Four of these hold two level plates of a mobile air cleaner 356 mm apart, with an air duct standing between them, which makes 1,200 a year. From the top of the lower plate, an M6 stud projects 13.5 mm on the upright's axis; the upper plate is 3 mm thick and has a 6.6 mm hole on the same axis for an M6 x 16 screw. When the machine is lifted by its handle the four carry 540 N in tension, a push on the handle loads them sideways with 60 N together, and the duct's edge runs 14 mm from the axis on one side, the outer shell 25 mm on the other.

The job is a spacer with a thread in each end. I saw it from 19 mm hexagon bar in 6061-T6, then face, drill and tap each end in the lathe, in one setting, with all uprights to one length within 0.1 mm. Sawn ends won't do: 0.2 mm out of square across 19 mm would lean the upright by nearly 4 mm at the top, where the hole leaves the screw 0.3 mm to each side. The flats need no machining, and a spanner can hold it while stud and screw are tightened.

The loads are small. Lifting gives 135 N each. Taken as a cantilever, a quarter of the push gives 15 × 356 = 5.3 N m, or about 7.5 MPa in a section modulus of 714 mm³. The thickness serves the joints: a 19 mm face clamped on the plate resists tilting far better than a thin rod would.

The bar's corners lie 11 mm from the axis, so it stays 3 mm clear of the duct's edge however it is turned. The threads are 16 mm deep, for 13.5 mm of stud and 13 mm of screw, with the drill going 4 mm further.

The part in CadQuery (millimetres):

```python
"""Duct upright."""

import math

import cadquery as cq

POST_AF = 19
POST_THREAD = 16
DUCT_POST_L = 356
PITCH = {3: 0.5, 4: 0.7, 5: 0.8, 6: 1.0}


def tap(work, face, d, depth):
    """Blind tapped holes, drilled four pitches deeper than their thread."""
    return (
        work.faces(face)
        .workplane(origin=(0, 0, 0))
        .cboreHole(d - PITCH[d], d, depth, depth + 4 * PITCH[d])
    )


length = DUCT_POST_L

piece = (
    cq.Workplane("XY")
    .polygon(6, POST_AF / math.cos(math.pi / 6))
    .extrude(length)
)
piece = tap(piece, ">Z", 6, POST_THREAD)
piece = tap(piece, "<Z", 6, POST_THREAD)

result = piece
```
